Under each front motor of a spraying drone hangs a nozzle carrier, and this piece joins the two. From the upper stop downward, the motor's flange holds it for the first 36 mm and the carrier for the last 27 mm, where a second stop lies 145 mm below the first. Both sockets are bored 18.25 mm. Each is pinned by an M3 bolt in 3.4 mm holes: one level and square to the drone's arm at 25 mm, one at right angles to it at 129 mm. The spray tips reach 255 mm below the upper stop, and a knock of 50 N sideways there must bend nothing. The nozzles must not twist out of line. It is wetted by spray all day; the quantity is 4,000 a year.

Knocks come from any side, and a round tube is equally stiff every way. The sockets take 18 mm. A 50 N knock acts 219 mm below the flange's mouth, which makes 11 N m. With a 1.5 mm wall the section modulus is 296 mm³, so the stress is 37 MPa. A solid rod would only add weight at the end of an arm.

6061-T6 tube is sawn to 145 mm, so it meets both stops, and anodised against the spray. Two 3.4 mm holes go right through, at 25 and 129 mm from the top and turned 90° to each other. The bolts through them keep the nozzles in line to about 4° either way, which clamping by friction would not guarantee. Each bolt has 0.2 mm of play to a side, 9 mm from the axis in the tube and 13 mm in the socket, so each joint can turn 2°. Tightening the bolts adds only friction, so a knock can still turn the nozzles 4° out of line: as drawn, the stem misses this need. The holes in tube and sockets must become 4 mm, and a 4 mm slotted spring pin of stainless steel, which fills them without play, must take the place of each bolt. Both holes lie inside the sockets, away from the most heavily bent section at the flange's mouth.

CAD program (FreeCAD, mm):

```python
"""Boom stem. z runs up its axis from an origin 37 mm above the upper stop, so its top lies at z = -37; x runs along the drone's arm."""

import FreeCAD as App
import Part
from FreeCAD import Vector

CLEAR = {3: 3.4, 4: 4.5, 5: 5.5, 6: 6.6}  # ISO 273 clearance holes
TUBE_WALL = 1.5
FLANGE_BOTTOM = -37
STEM_D = 18
STEM_END = -182
STEM_SCREW_Z = (-62, -166)

ALONG_X = Vector(1, 0, 0)
ALONG_Y = Vector(0, 1, 0)

length = FLANGE_BOTTOM - STEM_END
base = Vector(0, 0, STEM_END)
stem = Part.makeCylinder(STEM_D / 2, length, base).cut(Part.makeCylinder(STEM_D / 2 - TUBE_WALL, length, base))

for z, way in zip(STEM_SCREW_Z, (ALONG_Y, ALONG_X)):
    stem = stem.cut(Part.makeCylinder(CLEAR[3] / 2, 40, Vector(0, 0, z) - way * 20, way))

result = stem
Part.show(result)
```
